Last gear of a display figure's drive, and half of its overload clutch: it must turn its shaft in normal use and let go when someone holds the figure.

The shaft is 5.96 mm. An acetal pinion with 12 teeth, module 0.8, shift +0.35, stands 24 mm away; the ratio is 4 to 1. Heights count from the underside of this wheel's teeth. The pinion runs from -1.6 to +6 mm. A neighbouring gear's top is at -1.6.

Above sits an acetal disc of 28 mm diameter, pinned to the shaft, its underside at +3.1. Six dogs on it reach down to +2.0, between radii 9 and 13.6, with flanks 38 degrees from the axis; they are 3.5 mm wide at +3.0 and narrow downward. From below, a coil spring of 8.6 mm inside diameter pushes up with 41 N.

The clutch jumps at up to 1.4 N m. Greased, indoors, 8,000 a year.

To let go, the wheel slides down its shaft by the 1 mm that the dogs reach into it. So it is loose on the shaft, with a 6.15 mm bore, and it still clears the gear below by 0.6 mm. The pinion is long enough to stay in mesh.

It is moulded in PA6, which wears well against the acetal of pinion and disc. It has 48 teeth, 6 mm wide, with a shift of -0.35 to keep the 24 mm centres. At 1.4 N m a tooth carries 73 N, roughly 40 MPa at its root.

A recess 31.4 mm across leaves a 3 mm web and takes the disc. Six grooves in the web match the dogs' flanks, with 0.3 mm to spare at floor and ends. Without friction, 41 N on those flanks would hold 0.71 N m; friction adds to it.

A hub below, 8.3 mm across and 4.5 long, centres the spring.

The part in CadQuery (millimetres):

```python
"""Output wheel. It slides and turns freely on the shaft; its hub guides the spring."""

import math
import cadquery as cq

WEB = 3
COARSE = 0.8
OUTPUT_TEETH = 48
SHIFT = 0.35
ROOT_R = 0.38  # at the foot of each tooth, in modules
DRAFT = 1
OUTPUT_W = 6
SHAFT_BORE = 6.15
CLUTCH_GAP = 0.1
WHEEL_HUB = 8.3
WHEEL_HUB_L = 4.5
DOGS, DOG_R, DOG_L, DOG_H, DOG_W, DOG_FLANK = 6, 11.3, 4.6, 1, 3.5, 38  # the flanks lean this far from the axis, and bear at their outer ends


def polar(radius, angle, about=(0, 0)):
    return about[0] + radius * math.cos(math.radians(angle)), about[1] + radius * math.sin(math.radians(angle))


def toothed(module, teeth, shift):
    """The face of a spur gear: 20 degrees, a tooth on +x, each tooth 0.05 thinner than its share."""
    pitch, pressure = module * teeth / 2, math.radians(20)
    base, root, tip = pitch * math.cos(pressure), pitch - module * (1.25 - shift), pitch + module * (0.95 + shift)

    def half(radius):
        roll = math.acos(min(base / radius, 1))
        thick = module * (math.pi / 2 + 2 * shift * math.tan(pressure)) - 0.05
        return math.degrees(thick / (2 * pitch) + math.tan(pressure) - pressure - math.tan(roll) + roll)

    radii = (root, (root + tip) / 2, tip)
    outline = cq.Workplane("XY").moveTo(*polar(root, -half(root)))
    for turn in (360 * k / teeth for k in range(teeth)):
        up, down = ([polar(r, turn + way * half(r)) for r in radii] for way in (-1, 1))
        outline = (
            outline.threePointArc(up[1], up[2])
            .lineTo(*down[2])
            .threePointArc(down[1], down[0])
            .lineTo(*polar(root, turn + 360 / teeth - half(root)))
        )
    face = cq.Face.makeFromWires(outline.close().val())
    return face.fillet2D(ROOT_R * module, [corner for corner in face.Vertices() if math.hypot(corner.X, corner.Y) < radii[1]])


def dogs(more):
    """Ridges with ramped flanks that sink into z = 0; a groove is more by so much at its floor and at each end."""
    slope, deep = math.tan(math.radians(DOG_FLANK)), DOG_H + more
    dog = (
        cq.Workplane("YZ")
        .workplane(offset=DOG_R)
        .polyline([(way * (DOG_W / 2 + z * slope), z) for way, z in ((-1, -deep), (1, -deep), (1, CLUTCH_GAP), (-1, CLUTCH_GAP))])
        .close()
        .extrude(DOG_L / 2 + more, both=True)
    )
    return [dog.rotate((0, 0, 0), (0, 0, 1), 360 * k / DOGS) for k in range(DOGS)]


wheel = (
    cq.Workplane(obj=toothed(COARSE, OUTPUT_TEETH, -SHIFT))
    .extrude(OUTPUT_W)
    .faces(">Z")
    .workplane(origin=(0, 0, 0))
    .circle(COARSE * OUTPUT_TEETH / 2 - 3.5)
    .cutBlind(WEB - OUTPUT_W, taper=DRAFT)
    .faces("<Z")
    .workplane(origin=(0, 0, 0))
    .circle(WHEEL_HUB / 2)
    .extrude(WHEEL_HUB_L, taper=DRAFT / 2)
)
for groove in dogs(0.3):
    wheel = wheel.cut(groove.translate((0, 0, WEB)))

result = wheel.faces("<Z").workplane(origin=(0, 0, 0)).hole(SHAFT_BORE)
```
